The armature is the moving plate of a spring-applied brake. Springs push it against a friction disc; a magnet pulls it back. Positions are from the shaft axis, with 0° to the right and 90° at the top.

- Magnet poles: rings of 18 to 35 mm and 53 to 68 mm diameter. The armature must carry 0.61 mWb between them across a gap of up to 0.4 mm.
- Six springs, 5.5 mm across, press on it at radius 30.3 mm, every 60° from 0°, with 270 N in all.
- Friction ring: 44 to 54 mm diameter. It puts 2.3 N m into the armature.
- Three fixed pins, 5.5 mm diameter, at radius 30.3 mm and 30°, 150° and 270°, guide it and take that torque with little play.
- Keep clear of the 14.5 mm shaft, a 6 mm tube at radius 30.7 mm and 210°, and wires crossing more than 30 mm above the axis.
- Housing bore 74 mm. 10,000 a year.

The plate is part of a magnetic circuit and also a brake face, so it must be soft iron-like steel and flat. Mild steel S235 is blanked in one stroke, drilled and reamed, ground on both faces and blackened.

Thickness follows from the flux. It is most crowded at the edge of the inner pole, radius 17.5 mm. At 3.8 mm thick the section there is 2π × 17.5 × 3.8 = 418 mm², which gives about 1.5 T.

The outside is 68 mm and the bore 18 mm, to match the poles. A flat 30 mm above the axis lets the wires cross. A notch 7 mm wide clears the tube by 0.5 mm and stops at radius 27.2 mm, just outside the friction ring.

Three 5.6 mm holes run on the pins with 0.1 mm of play, or 0.19° of rock. If one pin took all the torque it would carry 2,300 / 30.3 = 76 N, under 4 MPa in the hole. The springs bear on plain surface.

The model, in CadQuery:

```python
"""Brake armature."""

from math import cos, radians, sin
import cadquery as cq

DUCT_R = 30.7
DUCT_ANGLE = 210
DUCT_NOTCH = 7
BRAKE_D = 68
BRAKE_FLAT = 30
BRAKE_BORE = 18
ARMATURE_T = 3.8
BRAKE_PCR = 30.3
BRAKE_SCREW_ANGLE = 30
GUIDE_HOLE = 5.6


def polar(radius, angle):
    return radius * cos(radians(angle)), radius * sin(radians(angle))


BRAKE_SCREWS = [polar(BRAKE_PCR, BRAKE_SCREW_ANGLE + k * 120) for k in range(3)]


def brake_outline(bore):
    """Round, with a flat on top for the crossing wires and a notch for the 6 mm tube."""
    return (
        cq.Sketch()
        .circle(BRAKE_D / 2)
        .push([(0, BRAKE_FLAT + BRAKE_D / 2)])
        .rect(BRAKE_D, BRAKE_D, mode="s")
        .reset()
        .push([polar(DUCT_R + DUCT_NOTCH / 2, DUCT_ANGLE)])
        .slot(DUCT_NOTCH, DUCT_NOTCH, angle=DUCT_ANGLE, mode="s")
        .reset()
        .circle(bore / 2, mode="s")
    )


armature = (
    cq.Workplane("XY")
    .placeSketch(brake_outline(BRAKE_BORE))
    .extrude(ARMATURE_T)
    .faces(">Z")
    .workplane(origin=(0, 0, 0))
    .pushPoints(BRAKE_SCREWS)  # the fixed pins guide it and take its torque
    .hole(GUIDE_HOLE)
)

result = armature
```
